The hand-over screen of a hospital robot is a bare 10 inch display on a swivel. It needs a back cover that can be wiped and takes knocks from passing people.

Datum: the swivel's axis, on the face of its plate.

- The display's front is 192 x 222 mm and 6 mm thick. Behind it is a body of 120 x 150 mm; the whole is 19 mm deep and weighs 0.52 kg.
- The display has M4 threads on 35 x 75 mm about the axis. The screws come from behind, through the swivel's 50 x 90 mm plate.
- A 5 mm cable comes through the axis and needs a 12 mm opening.
- The display's edges must be covered, with its face flush.
- Within 230 x 260 mm, so that it turns clear of its surroundings.
- 300 a year.

The cover sits between display and swivel plate, and the four display screws clamp it there. Its walls carry no weight, only knocks, and it needs no screws of its own.

That makes it a plain tray, thermoformed from 4 mm ABS in a hollow tool and drilled in a jig. Its surface is 1.34 times its opening, so the sheet thins to 3 mm on average. The tray is 200 x 230 mm at the rim and 22 mm deep: the display's 19 mm plus the back wall, so the face ends flush. The middle of the back meets the tool first and stays nearly 4 mm thick, which would push the display some 0.8 mm proud. So the rim is trimmed 19 mm above the tray's inner floor, not 22 mm above its back. The model has the average wall of 3 mm throughout, so there the two agree; the real tray comes out nearly 23 mm deep. The rim leaves 1 mm round the glass, enough for the display to drop in. Left open, this gap would let wiping carry disinfectant in behind the glass, so it is filled with a bead of neutral-cure silicone once the display screws are tight. The bead must be cut to change the display.

The walls lean by 3° to leave the tool, and the back edge has a 6 mm radius that is kind to hands and cloths. Behind, there is a 12 mm hole for the cable and four of 4.5 mm for the screws. The rest of the back is smooth: even a groove 0.6 mm deep would hold dirt in its square corners that a cloth misses.

The part in OpenSCAD (millimetres):

```openscad
// Screen housing.

$fn = 96;
eps = 0.01;

CLEAR_4 = 4.5;
CORNERS = [[1, 1], [1, -1], [-1, 1], [-1, -1]];

function four(x, y) = [for (s = CORNERS) [s[0] * x, s[1] * y]];

SCREEN_SIZE = [200, 230, 8];
SCREEN_WALL = 3;
SCREEN_DRAFT = 3;
SCREEN_DEPTH = SCREEN_WALL + 19;  // the rim is trimmed 19 above the inner floor, however thick the back comes out
VESA = four(17.5, 37.5);
LEAD_D = 12;

// A rounded rectangle (length, width, radius) moved in all round.
function inset(size, by) = [size[0] - 2 * by, size[1] - 2 * by, size[2] - by];

// A drafted block with a rounded rectangle at its rim and a rounded edge at its closed end.
// The drafted walls run on past the rim by over.
module tub(size, rim, bottom, draft, edge, over = 0) {
    r = size[2];
    steps = 24;
    // centre of the edge's arc, tangent to the floor and the drafted wall
    arc_x = r - (rim - bottom - edge) * tan(draft) - edge / cos(draft);
    profile = concat(
        [[0, bottom]],
        [for (i = [0 : steps])
            let (a = -90 + (90 - draft) * i / steps)
            [arc_x + edge * cos(a), bottom + edge + edge * sin(a)]],
        [[r + over * tan(draft), rim + over], [0, rim + over]]
    );
    hull()
        for (p = four(size[0] / 2 - r, size[1] / 2 - r))
            translate(p)
                rotate_extrude()
                    polygon(profile);
}

// An open shell of even wall.
module formed(size, rim, bottom, draft, edge, wall) {
    difference() {
        tub(size, rim, bottom, draft, edge);
        tub(inset(size, wall), rim, bottom + wall, draft, edge - wall, over = eps);
    }
}

module hole(d) {
    translate([0, 0, -eps])
        cylinder(d = d, h = SCREEN_WALL + 2 * eps);
}

difference() {
    formed(SCREEN_SIZE, SCREEN_DEPTH, 0, SCREEN_DRAFT, 2 * SCREEN_WALL, SCREEN_WALL);  // silicone fills the gap between rim and glass
    hole(LEAD_D);
    for (p = VESA)
        translate(p)
            hole(CLEAR_4);
}
```
